Eight lead-acid blocks stand in a row in each battery module of a UPS, and need a soft pad at both ends of the row. One pad design should serve both.

Measure from the module's middle, with z up from its underside. Each block is 90 mm wide and 101 mm high, and stands on the floor at z 1. The room for a pad is 10 mm deep and 92 mm wide.

At the front the pad lies against a steel sheet. Two handle feet stand 2 mm proud of that sheet at z 5 to 17, and a rib stands 1.2 mm proud at z 58. Four vent holes of 3.5 mm go through the sheet, 41 mm to each side of the middle, at z 26 and 86; they let out the blocks' gas and must stay open. At the rear it lies against a layer of foam, and a battery lead 5.5 mm thick has to cross above it, below z 100.

The blocks weigh 14.8 kg together; with the module on end they press with 14.8 × 9.81 = 145 N. Two modules a unit and 4,000 units make 16,000 pads a year.

Blocks differ a little in length, and the sheet in front of them isn't flat, so the pad has to give. Foam does, where a hard spacer would rock on the handle's feet and load the block's case at a few points.

It is 10 mm thick, to fill the room. The feet sink 2 mm into it and the rib 1.2 mm, which leaves at least 8 mm of foam between steel and block.

The pad is 76 mm wide and 70 mm high. With a module on end, that area brings the pressure down to 145 / (76 × 70) = 0.027 MPa. The width leaves 8 mm free on each side, so it goes in without rubbing on the walls. It also keeps the two lower vents open: they begin at 41 - 1.75 = 39.25 mm from the middle, and the pad reaches 38 mm, which clears them by 1.25 mm. A pad 84 mm wide would reach 42 mm and cover most of them, and would lower the pressure only to 145 / (84 × 70) = 0.025 MPa.

Set at z 3, the pad ends at z 73. At the rear the lead then lies across its upper edge, with ample height left above.

A self-adhesive back holds it while the blocks are loaded. A steel-rule die cuts the plain rectangle, with 2 mm corners, from sheet; that is cheap at 16,000 a year.

The part in build123d (millimetres):

```python
"""End pad, drawn lying flat about its own middle, with its thickness along z.

In the module its y axis stands upright, and its middle is at z 38.
"""

from build123d import *

END_PAD = (76, 70, 10)  # the width leaves the front's lower vents open


def panel(plane, w, h, r=0, spots=((0, 0),)):
    """Rectangles about the spots, with rounded corners if r is given."""
    with BuildSketch(plane) as sketch:
        with Locations(*spots):
            RectangleRounded(w, h, r) if r else Rectangle(w, h)
    return sketch.sketch


def pierce(places, d, depth=4):
    with Locations(*places):
        Hole(d / 2, depth)


def cut_sheet(w, h, t, r=0, holes=(), d=0):
    """A flat piece of film, foam, laminate or sheet, lying on z = 0."""
    with BuildPart() as sheet:
        extrude(panel(Plane.XY, w, h, r), t)
        if holes:
            pierce(holes, d)
    return sheet.part


result = cut_sheet(*END_PAD, 2)
```
